- Carries a humanoid robot's head above its shoulders and leads the cables up to it. Datum: the top of the shoulder plate, z = 0, on the neck's axis; y points back.
- Shoulder plate: 8 mm thick, bore 24 mm, four M4 threads at 45° on a 46 mm circle, and one 4 mm dowel at y = 23.
- Head: a 5 mm foot plate that sits at z = 80 with a 16 mm hole, four M3 screws 12 mm long at 45° and two 3 mm dowels at x = ±13, all on a 26 mm circle. The dowels go 4 mm deep.
- Cables: two of 4 mm and one of 3 mm.
- Load: a head of about 1 kg, its centre 100 mm above the foot plate, at twice its weight in any direction.
- Room: a collar's feet reach in to x = ±30.
- 50 a year.

Twice the head's weight is 20 N, at 180 mm above the plate: 3.6 N m. In this post that is 1 MPa, so strength decides nothing. The screws do.

It is one turned piece of 6061-T6: a tube 34 mm outside and 18 mm inside. The 8 mm wall puts the 26 mm circle in its middle, with metal on both sides of the M3 threads. These are 10 mm deep; a 12 mm screw through the foot plate uses 7. The bore passes the cables, and its edges are chamfered.

At the bottom a flange, 56 mm across and 4 mm thick, takes four M4 screws. Their 7 mm heads clear the tube and its 1 mm root radius by 1.5 mm. A spigot of 23.96 mm reaches 3 mm into the plate's bore to centre the post.

The dowels set which way the head faces. Their holes are reamed with the neighbours bolted on.

The part in FreeCAD (millimetres):

```python
"""Neck post. Heights count from the robot's hip axes: the shoulder plate's top, the datum, is at z = 660 here."""

import math
import FreeCAD as App
import Part
from FreeCAD import Vector

CLEAR = {2: 2.4, 2.5: 2.9, 3: 3.4, 4: 4.5, 5: 5.5, 6: 6.6, 8: 9}  # ISO 273, medium
LEAD_IN = 0.4  # chamfer on bores, spigots and shaft ends
SLIP = 0.04  # play of a pilot or a bonded seat, off the shaft
DOWEL, SMALL_DOWEL, DOWEL_OUT = (4, 12), (3, 8), 4  # ISO 2338 m6; DOWEL_OUT: how far they stand out
PLATE = 8
FRAME_TOP = 652
NECK_TOP = 740
NECK_CIRCLE = 46
HEAD_CIRCLE = 26


def polar(radius, angle):
    return (radius * math.cos(math.radians(angle)), radius * math.sin(math.radians(angle)))


def circle_of(diameter, count, first=None):
    """Places on a bolt circle; unless told otherwise they straddle the X axis."""
    return [polar(diameter / 2, (180 / count if first is None else first) + 360 * k / count) for k in range(count)]


def posts(places, diameter, low, high):
    """Round bosses at places (x, y), from low to high."""
    low, high = min(low, high), max(low, high)
    return [Part.makeCylinder(diameter / 2, high - low, Vector(x, y, low)) for x, y in places]


NECK_DOWEL = [(0, NECK_CIRCLE / 2)]
HEAD_DOWELS = circle_of(HEAD_CIRCLE, 2, 0)
NECK_FOOT = FRAME_TOP + PLATE

# Profile (radius, z), from the top of the fillet up and round to its foot
corners = [
    (17, NECK_FOOT + 5),
    (17, NECK_TOP - 0.5),
    (17 - 0.5, NECK_TOP),
    (9 + LEAD_IN, NECK_TOP),
    (9, NECK_TOP - LEAD_IN),
    (9, NECK_FOOT - 3 + LEAD_IN),
    (9 + LEAD_IN, NECK_FOOT - 3),
    (12 - SLIP / 2 - LEAD_IN, NECK_FOOT - 3),
    (12 - SLIP / 2, NECK_FOOT - 3 + LEAD_IN),
    (12 - SLIP / 2, NECK_FOOT),
    (28, NECK_FOOT),
    (28, NECK_FOOT + 4 - 0.5),
    (28 - 0.5, NECK_FOOT + 4),
    (18, NECK_FOOT + 4),
]
points = [Vector(r, 0, z) for r, z in corners]
middle = Vector(18 - math.sqrt(0.5), 0, NECK_FOOT + 5 - math.sqrt(0.5))
fillet = Part.Arc(points[-1], middle, points[0]).toShape()
profile = Part.Face(Part.Wire(Part.makePolygon(points).Edges + [fillet]))
post = profile.revolve(Vector(0, 0, 0), Vector(0, 0, 1), 360)

holes = posts(circle_of(NECK_CIRCLE, 4), CLEAR[4], NECK_FOOT, NECK_FOOT + 4)
holes += posts(NECK_DOWEL, DOWEL[0], NECK_FOOT, NECK_FOOT + 4)
holes += posts(circle_of(HEAD_CIRCLE, 4), 3, NECK_TOP, NECK_TOP - 10)
holes += posts(HEAD_DOWELS, SMALL_DOWEL[0], NECK_TOP, NECK_TOP + DOWEL_OUT - SMALL_DOWEL[1] - 0.5)

result = post.cut(holes)
Part.show(result)
```
